A folded steel channel straddles a 70 mm square beam and takes the tilting force of a slab lifter; one of these parts closes each end and passes up to 530 N m and 2.4 kN into a ring plate welded to the beam. From the middle of the beam's top face (across, up), the channel is 90 mm wide outside with a 6 mm wall and 10 mm inside bends, from +10 down to −60 mm; the ring is round, 77 mm in radius about (3, −61), with M10 screws at (61, −33) and (−56, −40). Fillet welds run around the beam at the ring. A shim, picked from 0.5 to 4 mm, fills the gap between this part and the ring, and a pivot pin's washer, 35 mm across, sits on the ring at (48, −85). 300 parts are needed a year.

The part must reach round the beam, clear its welds and carry torque without slipping. I make it an arch of 10 mm S355. Its opening equals the channel's inside, 78 mm wide, which leaves 4 mm beside and above the beam for the fillets. The outside is an 81 mm radius about the ring's centre. The feet end at −67 mm, 0.5 mm above the pivot pin's washer. At its thinnest, over one upper corner of the opening, just over 7 mm of steel remains, so the channel's 6 mm edge is covered all round.

The M10 screws pass 11 mm holes and only clamp. Torque goes through two 8 mm pins at (62, −52) and (−60, −57), 122 mm apart. Each takes 530 / 0.122 = 4.3 kN, plus 1.2 kN direct, at most 5.5 kN. On 8 × 10 mm that is 69 MPa.

The outline is laser cut. The pin holes are drilled after welding, together with the ring, so both pins share the load.

The model, in build123d:

```python
"""Saddle flange."""

from math import radians, tan
from build123d import *

Z = Vector(0, 0, 1)
PLATE_T = 10  # the usual steel plate
REAM_SHORT = 0.6  # a reamer stops so far above the drill's cone
BEAM_W = 70
RING_CENTRE = (3, -61)
RING_SCREW, RING_TIE = (61, -33), (-56, -40)
SADDLE_PINS, SADDLE_PIN_D = [(62, -52), (-60, -57)], 8  # they carry the tilt's torque
SADDLE_W, SADDLE_T, SADDLE_TOP, SADDLE_LOW, SADDLE_RING = 90, 6, 10, -60, 81
SADDLE_BEND = 10  # inside radius


def rounded(corners):
    """A polygon; a third number rounds that corner."""
    with BuildSketch() as sketch:
        Polygon(*[c[:2] for c in corners], align=None)
        for x, y, r in (c for c in corners if len(c) == 3):
            fillet(sketch.vertices().sort_by_distance((x, y, 0))[0], r)
    return sketch.sketch


def section(points):
    """Half a section (radius, z), to revolve about Z."""
    return Plane.XZ * rounded(points)


def hole(at, along, d, depth, **more):
    return dict(at=tuple(at), along=tuple(along), d=d, depth=depth, **more)


def drill(holes):
    """Cuts drilled, reamed, tapped and countersunk holes; a depth is that of the full diameter, and the drill's point lies beyond."""
    for h in holes:
        r, depth = h["d"] / 2, h["depth"]
        mouth = [(r, 0)]
        if "ream" in h:
            mouth = [(h["ream"] / 2, 0), (h["ream"] / 2, depth - REAM_SHORT), (r, depth - REAM_SHORT)]
        if "tap" in h:
            mouth = [(h["tap"] / 2, 0), (h["tap"] / 2, h["tap_depth"]), (r, h["tap_depth"])]
        if "countersink" in h:
            mouth = [(h["countersink"] / 2, 0), (mouth[0][0], h["countersink"] / 2 - mouth[0][0]), *mouth[1:]]
        place = Plane(h["at"], z_dir=h["along"]).location
        revolve(place * section([(0, 0), *mouth, (r, depth), (0, depth + r / tan(radians(59)))]), Axis(h["at"], h["along"]), mode=Mode.SUBTRACT)


SADDLE_PIN_HOLES = [hole((*p, PLATE_T), -Z, SADDLE_PIN_D, PLATE_T + 1) for p in SADDLE_PINS]


def saddle_arch(radius):
    """Its opening is the saddle's inside, and passes the fillet welds between ring and beam."""
    with BuildSketch() as sketch:
        with Locations(RING_CENTRE):
            Circle(radius)
        split(bisect_by=Plane.ZX.offset(SADDLE_LOW - 7))
        with Locations((0, SADDLE_TOP - SADDLE_T - BEAM_W)):
            RectangleRounded(SADDLE_W - 2 * SADDLE_T, 2 * BEAM_W, SADDLE_BEND, mode=Mode.SUBTRACT)
        with Locations(RING_SCREW, RING_TIE):
            Circle(5.5, mode=Mode.SUBTRACT)
    return sketch.sketch


holes = SADDLE_PIN_HOLES

with BuildPart() as flange:
    extrude(saddle_arch(SADDLE_RING), PLATE_T)
    drill(holes)

result = flange.part
```
